A surgical monitor stands on a post of three nested tubes whose height is set with screws. This is the one in the middle.

Datum: top edge of the lower tube, heights upwards, in the highest setting.

- Lower tube: 72.8 mm bore. Two M8 screws come through its rear wall at -30 and -110 mm, and an M4 countersunk screw at -70 holds a 16 mm round nut bar, 110 mm long, inside this part.
- Upper tube: 64 mm outside, lower end at +305. At least 130 mm of it must be held. Its two M8 screws are 80 mm apart, the upper at +417, and it must also go 80 and 160 mm lower.
- An HDMI plug 22.4 mm across passes inside.
- Bending at the datum: 58 N m from the monitor plus 91 N m from a push.
- Disinfectant; visible.
- 100 a year.

Both neighbours are round, so the simplest part is a length of round tube, sawn and drilled. I use 6063-T6 with a white powder coat. It is 72 mm outside with a 3.6 mm wall: the 64.8 mm bore takes the upper tube, and each joint has 0.8 mm of play, which the screws draw out against the rear wall.

Strength is no concern. The section modulus is 12,600 mm³, so 149 N m gives 12 MPa.

The tube is 592 mm long. It reaches 145 mm into the lower tube and holds 142 mm of the upper one. All holes are in the rear wall, out of sight. Four of 9 mm at 80 mm pitch give the upper tube its three heights. Two more at the bottom take the lower joint's screws, with a countersunk hole between them. That screw holds the nut bar in place while the posts are joined.

Disinfectant must be kept from the monitor's lead. In the highest setting the 9 mm holes at +177 and +257 lie below the upper tube's end, and left open they would let it run in. Each hole left open to the hollow gets a snap-in plastic plug for a 9 mm hole in a 3.6 mm wall, taken out when the upper tube is lowered past it. Disinfectant could also run in from above: with the tubes drawn against the rear walls, each joint has a gap of up to 0.8 mm at the front, open upwards. A bead of neutral-cure silicone closes it along the top edges of this tube and the lower one, and is cut and renewed when the height is changed. The plugs and the M8 screws are bedded in the same silicone, as their flat heads stand up to 0.7 mm off the round wall at the sides. In the lower settings it also fills the holes that the upper tube covers.

The model, in build123d:

```python
"""Middle post. Heights are from the floor: the datum, the lower tube's top edge, is at z = 645. The rear is +y."""

from build123d import *

DOWN = (0, 0, -1)
LEFT = (-1, 0, 0)
FRONT = (0, -1, 0)
CUT = Mode.SUBTRACT
CLEAR = {1.6: 1.8, 2: 2.4, 2.2: 2.6, 2.5: 2.9, 2.9: 3.4, 3: 3.4, 3.5: 4.2, 4: 4.5, 5: 5.5, 6: 6.6, 8: 9, 10: 11, 12: 13.5}
SUNK_HEAD = 2.24
EDGE = 0.5
POSTS = ((80, 130, 645), (72, 500, 1092), (64, 950, 1460))
POST_WALL = 3.6
POST_HEAD_Z = (1395, 1560)
NUT_BAR_HOLES = 40
NUT_BAR_DROP = 70
POST_STEPS = 2
POST_GROMMET = (28, 24, 7.8, 2)  # an HDMI plug, 22.4 across its corners, passes
HERE = Location()


def grid(xs, ys, zs):
    return [(x, y, z) for x in xs for y in ys for z in zs]


def both(size, middle=0):
    return (middle - size, middle + size)


def along(point, way):
    return Plane(origin=point, z_dir=way).location


def outline_of(points, plane=Plane.XY):
    """A closed outline through (u, v) or (u, v, corner radius)."""
    face = Face(Wire.make_polygon([p[:2] for p in points]))
    for u, v, r in (p for p in points if len(p) > 2):
        face = face.fillet_2d(r, [face.vertices().sort_by_distance((u, v, 0))[0]])
    return face.moved(plane.location)


def spun(profile, places=(HERE,), mode=Mode.ADD):
    """A body of revolution from (diameter, z) or (diameter, z, corner radius), at each place."""
    body = Solid.revolve(outline_of([(p[0] / 2, *p[1:]) for p in profile], Plane.XZ), 360, Axis.Z)
    add([body.moved(place) for place in places], mode=mode)


def stepped(steps, bore=0, edge=EDGE):
    """A turned body from steps (diameter, from, to), every outside corner chamfered."""
    profile = []
    for k, (d, z0, z1) in enumerate(steps):
        free = [not 0 <= n < len(steps) or steps[n][0] < d - 2 * edge - 0.1 for n in (k - 1, k + 1)]
        profile += [(d - 2 * edge, z0), (d, z0 + edge)] if free[0] and edge else [(d, z0)]
        profile += [(d, z1 - edge), (d - 2 * edge, z1)] if free[1] and edge else [(d, z1)]
    low, high = steps[0][1], steps[-1][2]
    inside = [(bore + 2 * edge, high), (bore, high - edge), (bore, low + edge), (bore + 2 * edge, low)] if bore and edge else [(bore, high), (bore, low)]
    spun(profile + inside)


def hole(d, depth, points, way=DOWN, lead=0.0, point=False):
    """Holes that go in along way, with a lead-in chamfer; point: they end in the drill's cone."""
    mouth = [(d + 2 * lead, 0), (d, lead)] if lead else [(d, 0)]
    spun([(0, 0), *mouth, (d, depth), (0, depth + 0.3 * d * point)], [along(p, way) for p in points], CUT)


POST_LEAD_Z = POST_HEAD_Z[0] - 22
k = 1

d, low, high = POSTS[k]
with BuildPart() as tube:
    stepped([(d, low, high)], d - 2 * POST_WALL, 0)
    if k < 2:  # a snap-in plug shuts each hole left open below the upper tube's end
        hole(CLEAR[8], 6, grid([0], [d / 2], [high - NUT_BAR_DROP + NUT_BAR_HOLES * (1 - 2 * n) for n in range(POST_STEPS + 2)]), FRONT)
    if k:
        hole(CLEAR[8], 6, grid([0], [d / 2], both(NUT_BAR_HOLES, POSTS[k - 1][2] - NUT_BAR_DROP)), FRONT)
        hole(CLEAR[4], 6, [(0, d / 2, POSTS[k - 1][2] - NUT_BAR_DROP)], FRONT, (SUNK_HEAD * 4 - CLEAR[4]) / 2 + 0.4)
    if k == 2:
        hole(POST_GROMMET[0], d / 2, [(d / 2, 0, POST_LEAD_Z)], LEFT)

result = tube.part
```
